Spray nozzles and a hose elbow screw onto a stainless ring of 12.7 x 1.2 mm tube. Each needs a threaded socket on the tube, seven to a machine, so 420 a year.

- The tube has a 7 mm hole through one wall at each place. The socket is welded there and must be watertight.
- Nozzle: male G1/8 thread, 8 mm long, 2.5 L/min.
- Elbow: male G1/8, entering from outside through a drum wall. Its thread ends 7.9 mm above the tube's crown.
- At the elbow there is 17.6 mm between crown and drum.
- The elbow's socket passes all 15 L/min. Pressure is up to 10 bar.
- One kind of socket should serve both.

The elbow's place sets the length: 16 mm fits under the drum wall with 1.6 mm left, and gives the elbow's thread 8 mm of grip. The nozzles take the same length.

It is turned from 14 mm 304 bar, the tube's own grade, so the two weld well together. G1/8 is 9.73 mm across and leaves 2.1 mm of wall. The thread is 10 mm deep, with a short run-out for the tap below it.

A spigot of 6.9 mm, 1.5 mm long, drops into the tube's hole and centres the socket while it is welded all round. At the tube's sides it enters by less than 0.5 mm, so a jig must hold the socket square. The spigot also limits the water's way to a 4.5 mm bore. A nozzle's 2.5 L/min passes at 2.6 m/s. The feed's 15 L/min passes at 16 m/s, which costs about 1.9 bar: 1.2 bar of velocity head, and half as much again at the bore's entry. I accept that to keep one kind of socket.

A flat foot can't be welded watertight. It would be 14 mm wide, the tube only 12.7 mm, so at the tube's sides the rim would overhang by 0.65 mm with 6 mm of air below. The lowest 3 mm above the spigot is therefore turned to a 45 degree cone, from 14 mm down to 8 mm. That leaves a gap of about 1.5 mm at the sides, with the spigot behind it, which filler closes.

The part in build123d (millimetres):

```python
"""Mist socket."""

from functools import cache
from build123d import *

EDGE = 0.5
G18 = (9.73, 0.907)
PIPE_THREAD = 8
MIST_HOLE = 7
MIST_SOCKET = (14, 16)


def half_section(points):
    return Face(Wire.make_polygon([(r, 0, z) for r, z in points]))


def stepped(start, *steps, edge=EDGE):
    """Half section of a turned piece: (diameter, z where it ends) one after the other, outer edges chamfered."""
    points, z = [(0, start)], start
    for k, (d, end) in enumerate(steps):
        r, before, after = d / 2, steps[k - 1][0] / 2 if k else 0, steps[k + 1][0] / 2 if k + 1 < len(steps) else 0
        c = edge if end - z > 3 * edge else 0
        points += [(r - c, z), (r, z + c)] if c and r - before > 2 * c else [(r, z)]
        points += [(r, end - c), (r - c, end)] if c and r - after > 2 * c else [(r, end)]
        z = end
    return half_section(points + [(0, z)])


MIST_SPIGOT = 1.5
MIST_FOOT = 8  # narrow end of a 45 degree cone, so that the weld reaches the tube all round
SOCKET_THREAD = PIPE_THREAD + 2


@cache
def make_mist_socket():
    """G1/8; it is welded all round."""
    d, length = MIST_SOCKET
    with BuildPart() as socket:
        revolve(stepped(-MIST_SPIGOT, (MIST_HOLE - 0.1, 0), (d, length)), Axis.Z)
        revolve(half_section([(MIST_FOOT / 2, 0), (d / 2 + 1, 0), (d / 2 + 1, (d - MIST_FOOT) / 2 + 1)]), Axis.Z, mode=Mode.SUBTRACT)
        core = length - SOCKET_THREAD - 2 * G18[1]
        revolve(half_section([(0, -MIST_SPIGOT), (2.25, -MIST_SPIGOT), (2.25, core - 1.3), (4.4, core), (4.4, length - SOCKET_THREAD),
                              (G18[0] / 2, length - SOCKET_THREAD), (G18[0] / 2, length), (0, length)]), Axis.Z, mode=Mode.SUBTRACT)
    return socket.part


result = make_mist_socket()
```
